Each mecanum wheel of our robot car has small free-running rollers. You are designing the hard core inside one.

Datum: middle of the roller, on its axis.
- It turns on a fixed 2 mm stainless pin, without grease.
- Hub lugs stand at both ends, with faces 27.5 mm apart. Only the core may rub on them.
- A soft TPE tread is moulded round the core. Outside it is a barrel 25.2 mm long, 11.6 across in the middle and 8.8 at the ends. It needs at least 1.5 mm of thickness, its rounded edges aside.

The floor pushes with up to 3.1 N across the roller and 2.2 N along it, and the tread must not creep off. The core also has to stand firmly in the tread's mould. Dust and carpet fibres are normal. There are 36 in a car, so 180,000 a year.

Polypropylene bonds to TPE, runs dry on steel and is cheap, which counts at 180,000 a year. The core is injection moulded.

It is 27 mm long, so 0.9 mm of bare collar stands out at each end. The collars rub on the lugs, with 0.5 mm of end play in all, and they locate the core in the tread's mould. At 5.6 mm across, the core leaves 1.6 mm of tread at the ends.

Half the job is holding the tread against the push along the axis. I don't trust the bond alone, so a ring 6.8 mm across and 2 mm wide in the middle locks it, with 2.4 mm of tread above.

The mould parts at that ring, and two core pins meet there. The bore is 2.2 mm in the middle and opens to about 2.5 mm at the ends through draft. The roller can therefore rock a little on its pin, which I accept at this speed.

The model, in FreeCAD:

```python
"""Roller core."""

from math import radians, tan

import FreeCAD as App
import Part
from FreeCAD import Vector

FINE_DRAFT = 0.6
CORE_D, CORE_L, CORE_BORE, CORE_KEY_D, CORE_KEY_L = 5.6, 27.0, 2.2, 6.8, 2.0


def lean(depth, draft=FINE_DRAFT):
    """How far a drafted wall leans over its depth."""
    return depth * tan(radians(draft))


def turned(profile):
    """A body of revolution about z through the points (radius, z)."""
    points = [Vector(x, 0, z) for x, z in profile]
    face = Part.Face(Part.makePolygon(points + points[:1]))
    return face.revolve(Vector(0, 0, 0), Vector(0, 0, 1), 360)


r, end, key, mouth = CORE_D / 2, CORE_L / 2, CORE_KEY_L / 2, CORE_BORE / 2 + lean(CORE_L / 2)
half = [(CORE_KEY_D / 2, key), (r + 0.15, key), (r, end - 0.2), (r - 0.2, end), (mouth + 0.2, end), (mouth, end - 0.2)]

result = turned(half + [(CORE_BORE / 2, 0)] + [(x, -z) for x, z in reversed(half)])
Part.show(result)
```
